- An outdoor stand's leg comes in two lengths that butt end to end. This part keeps them in line and holds them together.
- Both are steel tube, 60 x 30 mm with a 1.2 mm wall, so 57.6 x 27.6 mm inside. A weld bead runs down the inside of one wide wall.
- Datum: the joint, at the inner face of the wide wall opposite the bead.
- The part is fixed in the lower tube at the factory. The owner slides the upper tube over it and fits one M6 bolt through that tube's datum wall, 20 mm above the joint. The inside is out of reach.
- Loads: the tube ends carry the weight. This part takes 13.8 N·m of bending, and about 130 N of pull when the stand is lifted.
- Powder coated, outdoors, four a stand: 80,000 a year.

The part must enter a tube with a weld bead inside, carry bending and accept a bolt from one side only. I fold a channel from 2 mm S235 in a progressive die. Its back lies on the bolted wall and its open side faces the bead.

At 56.5 x 26.5 mm it has 1.1 mm of play each way, so coated tubes still slide on. The bolt then pulls the back flat against the wall and takes out the play in that direction.

It reaches 70 mm into the upper tube and 45 mm into the lower, where the back is spot-welded. The sides slope in over the last 12 mm to help the upper tube on. At the bolt hole, 13.8 N·m over about 710 mm³ gives 19 MPa, against 235.

Two millimetres holds only two turns of M6, so the back has a 9.2 mm countersunk hole for a flush rivet nut.

The model, in CadQuery:

```python
"""Spigot."""

import cadquery as cq

ARM_T = 2
NUT_HEAD_D = 10
NUT_HOLE = 9.2  # 9.06 once coated
SPLICE_BOLT = 20
SPIGOT_W, SPIGOT_D = 56.5, 26.5  # a channel that enters the tightest tube; the tube's weld bead lies in its open side
SPIGOT_SUNK, SPIGOT_REACH, SPIGOT_LEAD = 45, 70, 12

t, half = ARM_T, SPIGOT_W / 2

# the side outline across the full width, its lead-in corners rounded
body = (
    cq.Workplane("XZ")
    .polyline([
        (0, -SPIGOT_SUNK),
        (SPIGOT_D, -SPIGOT_SUNK),
        (SPIGOT_D, SPIGOT_REACH - SPIGOT_LEAD),
        (SPIGOT_D - SPIGOT_LEAD / 2, SPIGOT_REACH),
        (0, SPIGOT_REACH),
    ])
    .close()
    .extrude(half, both=True)
)
lead = cq.selectors.BoxSelector(
    (SPIGOT_D - SPIGOT_LEAD / 2 - 1, -1, SPIGOT_REACH - SPIGOT_LEAD - 1),
    (SPIGOT_D + 1, 1, SPIGOT_REACH + 1),
)
body = body.edges("|Y").edges(lead).fillet(2 * t)
body = body.edges("|Y").edges("<Z").edges(">X").fillet(t)

# the bends, of inner radius t
body = body.edges("|Z").edges("<X").fillet(2 * t)
inside = (
    cq.Workplane("XY")
    .box(SPIGOT_D, SPIGOT_W - 2 * t, SPIGOT_SUNK + SPIGOT_REACH, centered=(False, True, False))
    .edges("|Z").edges("<X").fillet(t)
    .translate((t, 0, -SPIGOT_SUNK))
)

result = (
    body.cut(inside)
    .faces("<X").workplane(origin=(0, 0, SPLICE_BOLT))
    .pushPoints([(0, 0)])
    .cskHole(NUT_HOLE, NUT_HEAD_D, 90)
)
```
